A padded arm support slides up and down on this fixed column and is latched at 11 heights, 25 mm apart. Heights here are from the column's foot, which is welded to a plate. The slider's bore is 65 × 45 mm with plastic liners 2.25 mm thick. Its latch blade, 14 mm wide and 10.5 mm high, enters one wide side by 5 mm; its flat underside rests at 210 to 460 mm, and 2 mm lower at the bottom setting. A 7 mm dog in the opposite side travels from 195 to 466 mm and must stop the slider there at the top. A 30 mm high rubber buffer, screwed into an 8 mm plate that is welded flush into the column's top, has to end at 582.3 mm. The load is 1,780 N, up to 193 mm off axis along the bore's long side and 254 mm along its short side together. 500 a year, for indoor use.

A rectangular column stops the slider turning without a key. Mild steel precision tube of 60 × 40 × 3 mm leaves 0.25 mm of play in the liners at each narrow side. Its length, 552.3 mm, is the buffer's contact height less the buffer.

The latch windows are 18 × 11 mm, so the blade has 0.5 mm of height to spare, with 3 mm corner radii. The blade bears on 12 × 3 mm of edge: 1,780 / 36 = 49 MPa. The lowest setting's window is cut 2 mm deeper. Two more windows lie below it and are not used. In the opposite wall a closed slot, 9 mm wide and 278 mm long, clears the dog and stops it at the top.

Through a window and the slot, the worst load bends the tube to about 41 + 90 = 131 MPa, against 235. The top edge is bevelled to lead into the liners. Windows and slot are milled, and nickel plating gives a hard sliding face.

CAD program (CadQuery, mm):

```python
"""Post."""

import math
import cadquery as cq

WALL = 3
ARCH_Z = 327
TUBE_R = 6
BEAM = 76.2
BASE_T = 8
BASE_Z = ARCH_Z + BEAM / 2
POST_Z = BASE_Z + BASE_T
POST_W, POST_D = 60, 40
POST_BEVEL_L = 2
POST_BEVEL_ANGLE = 60
BUFFER_D = 35
BUFFER_H = 30
BUFFER_R = 5
BUFFER_SAG, BUFFER_STROKE = 2, 20  # under the pad's weight, and the room for a drop
WINDOW_W, WINDOW_H, WINDOW_R, PITCH = 18, 11, 3, 25
STEPS_DOWN, STEPS_UP, OVERRUN = 2, 8, 2  # the arm support's top stands 1002 to 1254 above the floor
SPARE_WINDOWS = 2  # they lie below the lowest setting
LOWEST, HIGHEST = BUFFER_SAG / 2 - STEPS_DOWN * PITCH, STEPS_UP * PITCH + OVERRUN  # on the buffer and on the stop screw
DOG_D = 7
STOP_SLOT_W = 9
SLEEVE_Z = 611
PIN_UP = 26
PIN_Z = SLEEVE_Z + PIN_UP
BLADE_FLAT = 3.5
CREST_D = 76.2
CREST_Z = 972
BUFFER_REACH = math.sqrt((CREST_D / 2 - WALL - BUFFER_R) ** 2 - (BUFFER_D / 2 - BUFFER_R) ** 2) + BUFFER_R  # from the axis of the slider's cross tube up to the buffer's top, when the buffer meets that tube's wall from inside
POST_L = round(CREST_Z + LOWEST + BUFFER_REACH - BUFFER_H - POST_Z, 1)

WINDOWS = [PIN_Z - POST_Z - BLADE_FLAT + WINDOW_H / 2 + k * PITCH for k in range(-STEPS_DOWN - SPARE_WINDOWS, STEPS_UP + 1)]
LOW_WINDOW = WINDOWS[SPARE_WINDOWS] - BUFFER_SAG  # the lowest setting's window is deeper, so that the pin drops in while the pad lies on the buffer
STOP_SLOT_Z, STOP_SLOT_L = PIN_Z - POST_Z + (LOWEST - BUFFER_STROKE + HIGHEST) / 2, HIGHEST - LOWEST + BUFFER_STROKE + DOG_D

outline = cq.Sketch().rect(POST_W, POST_D).vertices().fillet(TUBE_R)
bore = cq.Sketch().rect(POST_W - 2 * WALL, POST_D - 2 * WALL).vertices().fillet(TUBE_R - WALL)

# leads into the liners
bevel = (
    cq.Workplane("XY", origin=(0, 0, POST_L - POST_BEVEL_L))
    .placeSketch(outline)
    .extrude(POST_BEVEL_L, taper=90 - POST_BEVEL_ANGLE)
)

low_window = cq.Workplane("XZ").center(0, LOW_WINDOW).rect(WINDOW_W, WINDOW_H).extrude(POST_D)
windows = (
    cq.Workplane("XZ")
    .pushPoints([(0, z) for z in WINDOWS])
    .rect(WINDOW_W, WINDOW_H)
    .extrude(POST_D)
    .union(low_window)
    .edges("|Y")
    .fillet(WINDOW_R)
)

# slot of the stop screw
stop_slot = (
    cq.Workplane("XZ")
    .center(0, STOP_SLOT_Z)
    .slot2D(STOP_SLOT_L, STOP_SLOT_W, 90)
    .extrude(-POST_D)
)

post = (
    cq.Workplane("XY")
    .placeSketch(outline)
    .extrude(POST_L - POST_BEVEL_L)
    .union(bevel)
    .cut(cq.Workplane("XY").placeSketch(bore).extrude(POST_L))
    .cut(windows)
    .cut(stop_slot)
)

result = post
```
